This part is the seal in a 1/4 in. face seal fitting for high-purity gas, used once. It sits in a thin sheet cup that holds it on the gland. Axial positions are from the front of the cup's lip.

Requirements:

- Two round beads, one on each face, on a 7.85 mm circle and 0.4 mm proud. They close by 0.18 mm in total, or 0.35 mm if overtightened.
- The fitting's 4.6 mm bore must stay open.
- Cup: lip 0.1 mm thick with a 10 mm opening; inside diameter 12.4 mm; inside corner radius 0.6 mm. From 0.81 mm the wall leans inward at 12° to close behind the part.
- The lip may stand at most 0.2 mm before the front sealing face.
- Centred in the cup within 0.1 mm.
- Nitrogen, argon, helium, hydrogen; 351 bar to 1e-9 mbar; -28 to 315 °C.
- The stainless steel beads are reused and must not be marked.
- 1,000,000 a year.

Reused steel beads call for a softer metal that also stands 315 °C: annealed nickel 200, silver plated to fill fine scratches. A flat ring can be blanked from strip in one stroke.

At 12.3 mm it fills the 12.4 mm cup and centres itself within 0.05 mm. With a nearly sharp rim it would ride up on the cup's corner and leave the lip 0.38 mm proud. The front rim is therefore coined to a 0.5 mm radius and nests there, with the lip 0.11 mm before the face. The 0.7 mm thickness brings the back edge to 0.81 mm, where the wall starts to close, and leaves 0.35 mm between the grooves after overtightening.

The 6.2 mm bore clears the passage and stays inside the bead circle. Hoop stress there at 351 bar is 35.1 × (12.3² + 6.2²)/(12.3² − 6.2²) = 59 MPa. The gas also presses on the bore at 35 MPa, so yielding there is governed by the difference, 59 + 35 = 94 MPa, about 94% of the annealed metal's minimum yield of 100 MPa: it holds, with little to spare. The other edges are rounded to 0.1 mm.

The model, in FreeCAD:

```python
"""Gasket. z = 0 is its front sealing face, 0.11 mm behind the front of the cup's lip; z runs to the back."""

import FreeCAD as App
import Part
from FreeCAD import Vector

GASKET_D = 12.3
BORE_D = 6.2
GASKET_T = 0.7
RIM_R = 0.5  # coined, to nest in the cup's corner
EDGE_R = 0.1

gasket = Part.makeCylinder(GASKET_D / 2, GASKET_T)
bottom = [e for e in gasket.Edges if e.CenterOfMass.z < 1e-4]
gasket = gasket.makeFillet(RIM_R, bottom)
top = [e for e in gasket.Edges if e.CenterOfMass.z > GASKET_T - 1e-4]
gasket = gasket.makeFillet(EDGE_R, top)

gasket = gasket.cut(Part.makeCylinder(BORE_D / 2, GASKET_T + 2, Vector(0, 0, -1)))
bore_edges = [
    e for e in gasket.Edges
    if isinstance(e.Curve, Part.Circle) and abs(e.Curve.Radius - BORE_D / 2) < 1e-4
]
gasket = gasket.makeFillet(EDGE_R, bore_edges)

result = gasket
Part.show(result)
```
